This small part is taped to the outside of a wearer's knee and leads the lower end of a sensor rod along with it.

Requirements:
- Swivel in the eye of a plastic link. The eye is 10 mm thick with a 6.3 mm bore, and needs 0.3 mm of end play.
- Be kept in the eye by a push-on washer for a 6 mm shaft, 1.3 mm thick, on the side away from the knee.
- Hold the link at least 8 mm off the leg, so that it turns without rubbing on clothing.
- Give adhesive tape something to hold, and lie flat on the knee without a hard point.
- Come off with the tape after each session.
- The loads are a few newtons, from moving the rod.
- Two a year are enough.

All the features lie on one axis, so the clip is turned from 6061-T6 bar.

The stem is 6 mm thick and 13 mm long. Eye, play and washer use 11.6 mm of it, which leaves 1.4 mm for the washer to grip beyond, with a 0.4 mm lead-in to start it.

An 18 mm body, 9 mm long, forms the shoulder against the eye. With the disc behind it, the link stands 11 mm off the leg.

The disc is 26 mm across and 2 mm thick. It stands out 4 mm all round the body, and the tape goes over this rim. Its flat face spreads the contact over about 500 mm². The outer edges are broken by 0.4 mm.

The model, in build123d:

```python
"""Knee clip. Its disc is taped to the outside of the wearer's left knee; its stem swivels in the link's eye."""

from math import radians, sin, tan
from build123d import *

ROD_D = 6
EYE_T = 10
LEAD_IN = 0.4


def outline(corners):
    """A face through corners (u, v) or (u, v, radius)."""
    spots, edges, ends = [Vector(*c[:2]) for c in corners], [], []
    for k, (p, c) in enumerate(zip(spots, corners)):
        a, b, r = (spots[k - 1] - p).normalized(), (spots[(k + 1) % len(spots)] - p).normalized(), sum(c[2:])
        half = radians(a.get_angle(b)) / 2
        ends.append((p + a * (r / tan(half)), p + b * (r / tan(half))))
        if r:
            edges.append(Edge.make_three_point_arc(ends[k][0], p + (a + b).normalized() * (r / sin(half) - r), ends[k][1]))
    edges += [Edge.make_line(p[1], q[0]) for p, q in zip(ends, ends[1:] + ends[:1]) if (p[1] - q[0]).length > 1e-6]
    face = Face(Wire(edges))
    return face if face.normal_at().Z > 0 else -face


def spun(profile):
    """A solid of revolution about z from (radius, z) points."""
    return Solid.revolve(Plane.XZ * outline(profile), 360, Axis.Z)


def stepped(*steps, lead=LEAD_IN):
    """Half section of a shaft from (diameter, from, to) in rising z, with a lead-in on each step."""
    profile = [(0, steps[0][1])]
    for k, (d, a, b) in enumerate(steps):
        profile += [(d / 2 - lead, a), (d / 2, a + lead)] if k == 0 or steps[k - 1][0] < d - 2 * lead else [(d / 2, a)]
        profile += [(d / 2, b - lead), (d / 2 - lead, b)] if k == len(steps) - 1 or steps[k + 1][0] < d - 2 * lead else [(d / 2, b)]
    return profile + [(0, steps[-1][2])]


with BuildPart() as clip:
    add(spun(stepped((ROD_D, -EYE_T - 3, 0), (18, 0, 9), (26, 9, 11))))

result = clip.part
```
